This pulley drives the forearm roll of a robot arm from a small servo motor, with a 9 mm wide, 5 mm pitch round-tooth belt. The driven pulley has 36 teeth, must turn 1.5 times slower, and has a flange on its side away from the motor only. Measured from the motor's mounting face, the belt's middle runs at 43 mm. The shaft is 14 mm in diameter, is free from 4 mm and ends at 30 mm, and has a 5 mm key 20 mm long. The pulley is pushed through a 50 mm hole together with its motor, which then shifts by up to 2 mm either way to tension the belt. Peak torque is about 1.7 N m, at 3,300 rpm. One per arm, 500 arms a year.

A ratio of 1.5 gives 24 teeth, on an outside diameter of 37.06 mm. The belt runs 13 mm beyond the shaft's end, so the pulley needs a long hub: 26 mm in diameter, starting at 4 mm, it grips all 26 mm of free shaft.

The teeth are 11 mm wide, from 37.5 to 48.5 mm, which leaves the belt 1 mm at each side. One 42 mm flange stands on the motor's side. The driven pulley's flange is on the other, so between them the belt cannot wander, and it still slips on from the free end. In the 50 mm hole the flange keeps 2 mm of clearance at full shift.

An M4 set screw, a quarter turn from the keyway, stops axial creep; the hub's 6 mm wall gives it thread. Belt pull is only 1.7 / 0.0191 = 89 N, so aluminium will do. The body is turned, the grooves milled and the keyway broached.

The part in CadQuery (millimetres):

```python
"""J4 motor pulley."""

import math
import cadquery as cq


def polar(r, angle, u=0, v=0):
    return u + r * math.cos(math.radians(angle)), v + r * math.sin(math.radians(angle))


KEY_WIDTH, KEY_HUB_DEPTH = 5, 2.3  # DIN 6885
SET_SCREW = 4
MOTOR_SHAFT, MOTOR_PILOT_H = 14, 3
BELT_PITCH = 5
BELT_LAND = 0.57
GROOVE_R, GROOVE_DEPTH, GROOVE_FLARE, GROOVE_TIP = 1.6, 2.2, 7, 0.55  # the 5M groove: root radius, depth, angle of its flanks, tip radius
PULLEY_W, PULLEY_RIM = 11, 1.5
TEETH = 24


def pitch_radius(teeth):
    return teeth * BELT_PITCH / (2 * math.pi)


def pulley_d(teeth):
    return round(2 * (pitch_radius(teeth) - BELT_LAND), 2)


def pulley_groove(z, teeth, width=PULLEY_W):
    """Each flank turns by the tip radius into a line that leaves the rim."""
    r, flare = pulley_d(teeth) / 2, math.radians(GROOVE_FLARE)
    root_u = r - GROOVE_DEPTH + GROOVE_R
    apex = root_u - GROOVE_R / math.sin(flare)
    angle = GROOVE_FLARE - math.degrees(math.asin(apex * math.sin(flare) / r))
    tip = polar(r, angle)
    wing = polar(2.5, angle + 85, *tip)

    root = polar(GROOVE_R, 90 + GROOVE_FLARE, root_u)
    turn = angle + 85 - GROOVE_FLARE
    back = GROOVE_TIP * math.tan(math.radians(turn / 2))
    start = polar(-back, GROOVE_FLARE, *tip)
    end = polar(back, angle + 85, *tip)
    centre = polar(GROOVE_TIP, GROOVE_FLARE + 90, *start)
    crown = polar(GROOVE_TIP, GROOVE_FLARE + turn / 2 - 90, *centre)

    def opposite(p):
        return p[0], -p[1]

    return (
        cq.Workplane("XY", origin=(0, 0, z))
        .moveTo(*root)
        .threePointArc((r - GROOVE_DEPTH, 0), opposite(root))
        .lineTo(*opposite(start))
        .threePointArc(opposite(crown), opposite(end))
        .lineTo(*opposite(wing))
        .lineTo(r + 4, -wing[1])
        .lineTo(r + 4, wing[1])
        .lineTo(*wing)
        .lineTo(*end)
        .threePointArc(crown, start)
        .close()
        .extrude(width)
    )


GEARBOX_REAR = 96
FRAME_T = 14
TENSION_T = 6
FRAME_X = GEARBOX_REAR - FRAME_T
BELT_MOTOR_X = FRAME_X - TENSION_T
J4_TEETH_X = 113.5
PULLEY_HUB, PULLEY_FLANGE = 26, 42
EDGE, RIM_EDGE = 0.5, 1

# Measured from the motor's face.
z = J4_TEETH_X - BELT_MOTOR_X
start = MOTOR_PILOT_H + 1
top = z + PULLEY_W
bore_r, hub_r, flange_r, rim_r = MOTOR_SHAFT / 2, PULLEY_HUB / 2, PULLEY_FLANGE / 2, pulley_d(TEETH) / 2

pulley = (
    cq.Workplane("XZ")
    .polyline([
        (bore_r, start + EDGE),
        (bore_r + EDGE, start),
        (hub_r - EDGE, start),
        (hub_r, start + EDGE),
        (hub_r, z - PULLEY_RIM),
        (flange_r, z - PULLEY_RIM),
        (flange_r, z),
        (rim_r, z),
        (rim_r, top - RIM_EDGE),
        (rim_r - RIM_EDGE, top),
        (bore_r + EDGE, top),
        (bore_r, top - EDGE),
    ])
    .close()
    .revolve(360, (0, 0, 0), (0, 1, 0))
)

# A hub's keyway, toward +x.
keyway = cq.Workplane("XY").box(bore_r + KEY_HUB_DEPTH, KEY_WIDTH, 60, centered=(False, True, False))
pulley = pulley.cut(keyway)

groove = pulley_groove(z, TEETH)
for k in range(TEETH):
    pulley = pulley.cut(groove.rotate((0, 0, 0), (0, 0, 1), 360 * k / TEETH))

# A quarter turn from the keyway.
set_screw_hole = (
    cq.Workplane("XZ", origin=(0, hub_r, 12))
    .circle(SET_SCREW / 2)
    .extrude(hub_r - bore_r + 1)
)
pulley = pulley.cut(set_screw_hole)

result = pulley
```
